A robot arm stands on a steel pedestal with four hollow, splayed legs. This part is one outer face of the pedestal, shared by two legs; 4,000 are needed a year.

- Heights count from the feet's upper faces. The top plate's underside is at 1,205 mm, and the plate is 30 mm thick.
- The part's inner face lies 764 mm from the pedestal's middle at the feet and 604 mm at the top. The neighbouring sides lie alike, and meet it at the corners.
- Each leg's inner walls are a bent angle. One flange meets this part from inside, 391 mm to either side of its centre line, over the full height. It is welded there.
- A fitter must get under the top plate, through an opening at least 700 mm wide and 1,000 mm high.
- The arm tilts the pedestal with 12 kN m at rest and about twice that in a hard stop. The weight on the feet is 19 kN.
- Indoor use, painted after welding.

One flat plate can close two legs and tie them together at the top, so I cut the whole face from 6 mm S235 by laser, with no bends.

Its outline is a trapezoid, 1,528 mm wide at the feet and 1,208 mm at the top. The splay of 7.6° makes it 1,215 mm long on the slope. A window 770 mm wide, open at the bottom, lets the fitter in. Its edges stand 6 mm inside the angles' faces, which leaves a ledge for the weld. Above the window a band of about 70 mm joins the legs. The window's upper corners have a 6 mm radius. I have all cut edges broken by 0.3 mm on both faces before welding, because the fitter climbs past them and paint is thin on a sharp edge; the model shows them sharp, and carries the break as a note.

A hard stop over a corner loads one leg most, with about 24 / 1.4 + 5 = 22 kN. If a single strip took all of it, at 228 x 6 mm beside the window's top, the stress would be 16 MPa. Strength is no concern at this thickness.

The part in CadQuery (millimetres):

```python
"""Pedestal side, drawn flat: y runs up the slope from the feet's upper faces, and z outward from the inner face."""

import math
import cadquery as cq

PEDESTAL_HIGH, PEDESTAL_TOP, PEDESTAL_FOOT, PEDESTAL_WINDOW, PEDESTAL_APRON = 1250, 1220, 1540, 770, 100
TOP_PLATE, SIDE_PLATE, FOOT_PLATE = 30, 6, 15
LEG_HIGH = PEDESTAL_HIGH - TOP_PLATE - FOOT_PLATE
LEG_TOP, LEG_FOOT = PEDESTAL_TOP / 2 - SIDE_PLATE, PEDESTAL_FOOT / 2 - SIDE_PLATE  # from the middle to the side plates' inner faces
SPLAY = math.degrees(math.atan2(LEG_FOOT - LEG_TOP, LEG_HIGH))
WINDOW_RADIUS = 6

slant = 1 / math.cos(math.radians(SPLAY))
high, window = LEG_HIGH * slant - SIDE_PLATE * math.tan(math.radians(SPLAY)), (LEG_HIGH + TOP_PLATE - PEDESTAL_APRON) * slant
side = (
    cq.Workplane("XY")
    .moveTo(PEDESTAL_WINDOW / 2, 0)
    .lineTo(LEG_FOOT, 0)
    .lineTo(LEG_TOP, high)
    .lineTo(-LEG_TOP, high)
    .lineTo(-LEG_FOOT, 0)
    .lineTo(-PEDESTAL_WINDOW / 2, 0)
    .lineTo(-PEDESTAL_WINDOW / 2, window - WINDOW_RADIUS)
    .tangentArcPoint((WINDOW_RADIUS, WINDOW_RADIUS))
    .lineTo(PEDESTAL_WINDOW / 2 - WINDOW_RADIUS, window)
    .tangentArcPoint((WINDOW_RADIUS, -WINDOW_RADIUS))
    .close()
    .extrude(SIDE_PLATE)
)

result = side
```
